- 6,000 a year, two to each height gauge: one locks the slider to the beam, the other locks the small carriage above it.
- Datum: the beam's edge, at 0, measured outward along the screw.
- Both housings: a wall from 2.08 to 7.5 mm with an M4 × 0.7 through thread; 10 mm thick across.
- The screw's tip presses a strip against the beam. The strip's outer face is at 0.8 mm in the slider and at 2.0 mm in the carriage. One screw must suit both.
- Worked by finger and thumb, about 0.15 N·m, often with oily hands.
- Each must hold 30 N along the beam, with friction of 0.14 on the two clamped faces.

Holding 30 N takes 30 / (2 × 0.14) = 107 N of clamping. On M4, 0.15 N·m gives about 0.15 / (0.2 × 0.004) = 190 N, so bare fingers are enough and no lever is needed.

The knob is 12 mm across and 7 mm high, with a straight knurl of 60 grooves for oily fingers. At its rim 0.15 N·m is 25 N.

The shank is 11.5 mm long. With the tip on its strip, the knob stands 4.8 mm from the slider's wall, or 6.0 mm from the carriage's, so it never seats before the screw clamps. The thread fills the slider's wall and all but 0.4 mm of the carriage's.

Everything is round, so the screw is turned complete from free-cutting bar and nickel-plated. A 1.5 mm relief under the knob lets the thread run out, and the tip has a chamfered lead.

The part in CadQuery (millimetres):

```python
"""Lock screw, with z outward along it from the knob's underside.

Clamped, z = 0 lies 12.3 from the beam's edge in the slider and 13.5 in the carriage.
"""

import math

import cadquery as cq

M2, M2_5, M3, M4 = 2, 2.5, 3, 4
PITCH = {M2: 0.4, M2_5: 0.45, M3: 0.5, M4: 0.7}  # ISO 261 coarse
LOCK_D, LOCK_L, KNOB_D, KNOB_H, KNOB_EDGE, KNOB_CROWN = M4, 11.5, 12, 7, 0.6, 1
KNURL_TEETH, KNURL_DEPTH = 60, 0.25
RELIEF_D, RELIEF_W, THREAD_LEAD = {M2_5: 1.8, M4: 3.1}, 1.5, 0.7  # the lead in pitches


def spigot(d, length, top=0):
    """A threaded shank down from z = top, with its lead and relief."""
    lead = THREAD_LEAD * PITCH[d]
    return [(d / 2 - lead, top - length), (d / 2, top - length + lead), (d / 2, top - RELIEF_W),
            (RELIEF_D[d] / 2, top - RELIEF_W), (RELIEF_D[d] / 2, top)]


def knurl(d, height):
    """The grooves of a straight knurl, DIN 82 RAA."""
    return (
        cq.Workplane("XY")
        .polarArray(d / 2, 0, 360, KNURL_TEETH)
        .polygon(4, 2 * KNURL_DEPTH)
        .extrude(height)
    )


# The crown is a sphere centred on the axis
crown_r = ((KNOB_D / 2) ** 2 + KNOB_CROWN ** 2) / (2 * KNOB_CROWN)
crown_mid = (KNOB_D / 4, KNOB_H - crown_r + math.sqrt(crown_r ** 2 - (KNOB_D / 4) ** 2))

screw = (
    cq.Workplane("XZ")
    .polyline([(0, KNOB_H), (0, -LOCK_L), *spigot(LOCK_D, LOCK_L), (KNOB_D / 2 - KNOB_EDGE, 0),
               (KNOB_D / 2, KNOB_EDGE), (KNOB_D / 2, KNOB_H - KNOB_CROWN)])
    .threePointArc(crown_mid, (0, KNOB_H))
    .close()
    .revolve(360, (0, 0, 0), (0, 1, 0))
    .cut(knurl(KNOB_D, KNOB_H))
)

result = screw
```
